- Insulates two phases of a motor winding from each other where their coils cross outside the core.
- Each end of the winding forms a ring-shaped head. Measured from the core's middle, it runs from 76 to 108 along the axis, between radii 53 and 78. Its bore widens to radius 54.5 at the outer end, where both corners are rounded to radius 10.
- The phases lie in three tiers. This part goes between the inner tier, which ends at radius 61, and the middle one, which begins at 61.25.
- Voltage between the tiers: up to 690 V.
- Pushed in from the end before the head is laced and varnished. No load afterwards except vibration and heat.
- One in each head: 60,000 a year.

The 0.25 mm between the tiers sets the thickness. At 690 V the peak is 976 V, which puts 976/0.25 = 3.9 kV/mm on the film, far below what polyester film withstands. The open point is heat: its grade must be confirmed for the head's hottest spot.

The part is a plain band of 61 mm inside radius and 31 mm wide, lying from 76 to 107 mm. It ends 1 mm short of the head's outer end. The head's inner corner is already rounding off at this radius, its surface lying at 107.5 mm, so the band is covered by only 0.5 mm, but it doesn't stand out where the lacing goes round. At the other end it reaches the head's root. A band only 26 mm wide stops 5 mm short of the root, and there the inner and middle tiers lie against each other with no film between them. The band is pushed in until it meets the wires that leave the slots, and the coils, still loose, are parted there to let it in.

The film is cut on a steel-rule die and formed warm into the band. A strip has two ends, and if they only butt, a line without film is left between the phases. So the strip is 400 mm long where one turn takes 385 mm, and the ends lap by 15 mm. To pass over the first end, the band moves out by 0.3 mm in the second half of its turn: 0.25 mm for the film and 0.05 mm for varnish. The lap is 0.55 mm thick, and the coils, still loose before lacing and varnishing, give way to it. Varnish holds the band, so it has no tabs or holes.

CAD program (CadQuery, mm):

```python
"""Inner separator."""

import cadquery as cq

LINER_T = 0.25
SEPARATOR_R = (61, 69)
SEPARATOR_FROM = 76  # the head's root, where the wires leave the slots
SEPARATOR_W = 31
LAP = 15  # the strip's second end lies over its first
VARNISH = 0.05  # between the lapped ends

inner = SEPARATOR_R[0]
outer = inner + LINER_T
step = LINER_T + VARNISH  # the second half turn moves out by this, to pass over the first end


def on_lap(radius, y):
    """A point of the lap, y past the first end."""
    return ((radius + step) ** 2 - y**2) ** 0.5, y

result = (
    cq.Workplane("XY", origin=(0, 0, SEPARATOR_FROM))
    .moveTo(inner, 0)
    .threePointArc((0, inner), (-inner, 0))
    .threePointArc((step / 2, -inner - step / 2), (inner + step, 0))
    .threePointArc(on_lap(inner, LAP / 2), on_lap(inner, LAP))
    .lineTo(*on_lap(outer, LAP))
    .threePointArc(on_lap(outer, LAP / 2), (outer + step, 0))
    .threePointArc((step / 2, -outer - step / 2), (-outer, 0))
    .threePointArc((0, outer), (outer, 0))
    .close()
    .extrude(SEPARATOR_W)
)
```
